A battery cabinet has a lift-off hood 187 mm wide and 315 mm high. The shop's brake can't close a channel whose legs are both deeper than its width, so the hood's right side is a separate piece.

Sizes in mm: x from the cabinet's middle, y back from the front bezel, z from the floor.

- Joins for good, flush outside, to the top sheet's turned-down edge: 1 thick, outer face at x 93.5, ending at z 318.
- Rests on the base's side at x 92.5, with M3 threads at y 26, 235 and 444, z 28.
- Screws to the rear panel's face, y 474, with M4 threads at x 83, z 100 and 250. Fittings there reach x 76.
- End walls inside reach x 92 up to z 305, and x 89.6 above.
- Ventilates two tiers, z 22 to 170 and 171 to 319; stops a 12 mm finger.
- Carries no batteries.
- Encloses 192 V DC, so it must be earthed; its screws are the path.
- Indoors, 0 to 40 °C, still air; 3,000 a year.

This side carries no batteries, so 1 mm steel is enough. It is punched, bent, spot-welded to the top sheet and only then powder coated, since paint would keep the welds from forming. The screws' seats are masked from the powder, because the screws earth the hood and need bare metal under their heads.

Near the top the sheet steps inwards by 1 mm, its own thickness. The 12 mm above z 318 then lies behind the top sheet's edge, with the outer faces flush and room for a row of spot welds. The lap's inner face is at x 91.5, clear of the end walls, which stop at 89.6 there.

The rear lip reaches in to x 76.5, just short of the fittings on the panel. It ends at z 305, below the step that starts at 311, so the bends don't cross.

Each tier has a band of 698 holes of 4 mm. Together they open 1,396 x 12.6 = 17,500 mm², and no finger passes. The staggered rows leave 1.7 mm between holes, more than the sheet's thickness.

Three countersunk holes along the bottom take the M3 screws, whose heads stand slightly proud of so thin a sheet.

CAD program (CadQuery, mm):

```python
"""Cover side."""

import math

import cadquery as cq

WIDTH = 187
HEIGHT = 336
CASE_L = 475
FOOT_H = 21
COVER_T = 1
BEND_R = 1.2
COVER_PLAY = 0.5  # between the cover and the walls and bezel
M4_CLEAR = 4.5
PANEL_Y = CASE_L - COVER_T  # outer face of the rear panel
VENT_D, VENT_COLUMNS, VENT_ROWS = 4, 47, 15
VENT_PITCH, VENT_ROW_PITCH = 8.15, 4
VENT_Y, VENT_ZS = 243, (108, 248.5)  # middles of the bands
COVER_SCREW_YS, COVER_SCREW_UP = (26, 235, 444), 7
SINK_D, SINK_HOLE = 5, 3.6  # the heads stand a little proud
LIP_W, LIP_TOP, LIP_SCREW_X, LIP_SCREW_ZS = 17, 305, 83, (100, 250)
COVER_L = PANEL_Y - BEND_R
LAP_Z, LAP, JOGGLE_L = HEIGHT - 18, 12, 6  # so deep a U can't close on the brake: the right side is joggled and spot-welded on

outer = WIDTH / 2
inner = outer - COVER_T
joggle_low, joggle_high = LAP_Z - 1 - JOGGLE_L, LAP_Z - 1
mitre = COVER_T / 2 * math.tan(math.atan2(COVER_T, JOGGLE_L) / 2)


def joggle_edges(body, wanted):
    """Lengthwise edges at the joggle whose x is wanted."""
    return body.edges("|Y").filter(
        lambda e: joggle_low - 1 < e.Center().z < joggle_high + 1 and wanted(e.Center().x)
    )


# side sheet, with its joggle
sheet = (
    cq.Workplane("XZ", origin=(0, COVER_L, 0))
    .polyline([
        (outer, FOOT_H),
        (outer, joggle_low + mitre),
        (inner, joggle_high + mitre),
        (inner, LAP_Z + LAP),
        (inner - COVER_T, LAP_Z + LAP),
        (inner - COVER_T, joggle_high - mitre),
        (inner, joggle_low - mitre),
        (inner, FOOT_H),
    ])
    .close()
    .extrude(COVER_L - COVER_PLAY)
)
sheet = joggle_edges(sheet, lambda x: abs(x - inner) < 0.001).fillet(BEND_R)
sheet = joggle_edges(sheet, lambda x: abs(x - inner) > 0.9 * COVER_T).fillet(BEND_R + COVER_T)

# rear lip
lip = (
    cq.Workplane("XY", origin=(0, 0, FOOT_H))
    .polyline([
        (inner, COVER_L - 1),
        (outer, COVER_L - 1),
        (outer, CASE_L),
        (outer - LIP_W, CASE_L),
        (outer - LIP_W, PANEL_Y),
        (inner, PANEL_Y),
    ])
    .close()
    .extrude(LIP_TOP - FOOT_H)
    .edges("|Z and >X and >Y")
    .fillet(BEND_R + COVER_T)
    .edges(cq.selectors.NearestToPointSelector((inner, PANEL_Y, (FOOT_H + LIP_TOP) / 2)))
    .fillet(BEND_R)
    .copyWorkplane(cq.Workplane("ZX", origin=(0, CASE_L, 0)))
    .pushPoints([(z, LIP_SCREW_X) for z in LIP_SCREW_ZS])
    .hole(M4_CLEAR)
)

# cover screws, and windows for the vent bands
field = (VENT_COLUMNS * VENT_PITCH, (VENT_ROWS + 1) * VENT_ROW_PITCH)
cover = (
    sheet.union(lip)
    .copyWorkplane(cq.Workplane("YZ", origin=(outer, 0, 0)))
    .pushPoints([(y, FOOT_H + COVER_SCREW_UP) for y in COVER_SCREW_YS])
    .cskHole(SINK_HOLE, SINK_D, 90)
    .copyWorkplane(cq.Workplane("YZ", origin=(outer, 0, 0)))
    .pushPoints([(VENT_Y, z) for z in VENT_ZS])
    .rect(*field)
    .cutThruAll()
)

# each band is one pierced face, in staggered rows
band = (
    cq.Workplane("YZ")
    .rect(*field)
    .rarray(VENT_PITCH, 2 * VENT_ROW_PITCH, VENT_COLUMNS, (VENT_ROWS + 1) // 2)
    .circle(VENT_D / 2)
    .rarray(VENT_PITCH, 2 * VENT_ROW_PITCH, VENT_COLUMNS - 1, (VENT_ROWS + 1) // 2 - 1)
    .circle(VENT_D / 2)
    .extrude(COVER_T)
)
for z in VENT_ZS:
    cover = cover.union(band.translate((inner, VENT_Y, z)))

result = cover
```
